- Door and control panel of a cart's control box, worked with gloves on.
- Datum: the centre of the door's outer face.
- The box's front frame is 400 × 300 and lies 21 behind the datum. Its opening ends 172 to each side. A sealing rim round it, 358 × 264 outside, stands 12.5 forward.
- A foam strip, 14 wide and 10 thick, seals on that rim and should be squeezed to 7.
- Hinge: upright 4 mm pins, 191 to the right and 9.5 behind the datum.
- To carry: key switch, selector and stop button (22.5 holes, stop head 40 across), meter (52.5 hole, 58 bezel), pendant socket (22.5 hole, four M3 screws on a 25 square), and a lock (22.5 hole) whose tongue reaches 28.
- Dusty air; 60 a year.

A flat sheet would flex when the stop button is struck, so the door is a shallow pan: 1.5 mm DC01 with four rims 16 deep. The rims also surround the sealing rim and end 5 short of the frame. The sheet's inner face lies 7 in front of the sealing rim, which squeezes the foam by 30%.

The fittings stand on a 100 mm grid, with the key, stop and meter above and the selector and pendant socket below. Between the stop's head and the meter's bezel, 51 mm stay free for a gloved hand.

The lock sits 155 left of centre. Its tongue then reaches 183, or 11 behind the frame's edge.

The hinge pins pass through 4.3 holes in the top and bottom rims. The blank is laser-cut with every panel hole in it, and its four rims are then bent up.

CAD program (build123d, mm):

```python
"""Box door. z points into the box, so y points down."""

from build123d import *

BOX_W = 400
BOX_H = 300
SHEET = 1.5
DOOR_D = 16
HINGE_X = 191
HINGE_Y = 9.5
HINGE_PIN = 4
PIN_HOLE = HINGE_PIN + 0.3
PANEL_HOLE = 22.5
METER_HOLE = 52.5
KEY_AT, STOP_AT, METER_AT = (-100, 70), (0, 70), (100, 70)
SELECTOR_AT, PENDANT_AT, LOCK_AT = (-100, -30), (100, -30), (-155, -5)
PENDANT_HOLES = [(x, z) for x in (-12.5, 12.5) for z in (-12.5, 12.5)]
STANDING = (Align.CENTER, Align.MIN)


def u_section(width, height, t, plane):
    """A sheet bent to a U with an inside radius of one thickness; its base lies on the plane's x axis."""
    with BuildSketch(plane) as outside:
        Rectangle(width, height, align=STANDING)
        fillet(outside.vertices().group_by(Axis.Y)[0], 2 * t)
    with BuildSketch(plane) as inside:
        with Locations((0, t)):
            Rectangle(width - 2 * t, height, align=STANDING)
        fillet(inside.vertices().group_by(Axis.Y)[0], t)
    return outside.sketch - inside.sketch


DOOR_HOLES = [*[(p, PANEL_HOLE) for p in (KEY_AT, STOP_AT, SELECTOR_AT, PENDANT_AT, LOCK_AT)], (METER_AT, METER_HOLE),
              *[((PENDANT_AT[0] + x, PENDANT_AT[1] + z), 3.4) for x, z in PENDANT_HOLES]]

with BuildPart() as door:
    extrude(u_section(BOX_W, DOOR_D, SHEET, Plane.XZ), amount=BOX_H / 2 - 2 * SHEET, both=True)
    extrude(u_section(BOX_H, DOOR_D, SHEET, Plane.YZ), amount=BOX_W / 2 - 2 * SHEET, both=True)
    for (x, z), d in DOOR_HOLES:
        with Locations((x, -z)):
            Hole(d / 2)
    with Locations(Location((HINGE_X, 0, HINGE_Y), (90, 0, 0))):
        Hole(PIN_HOLE / 2)

result = door.part
```
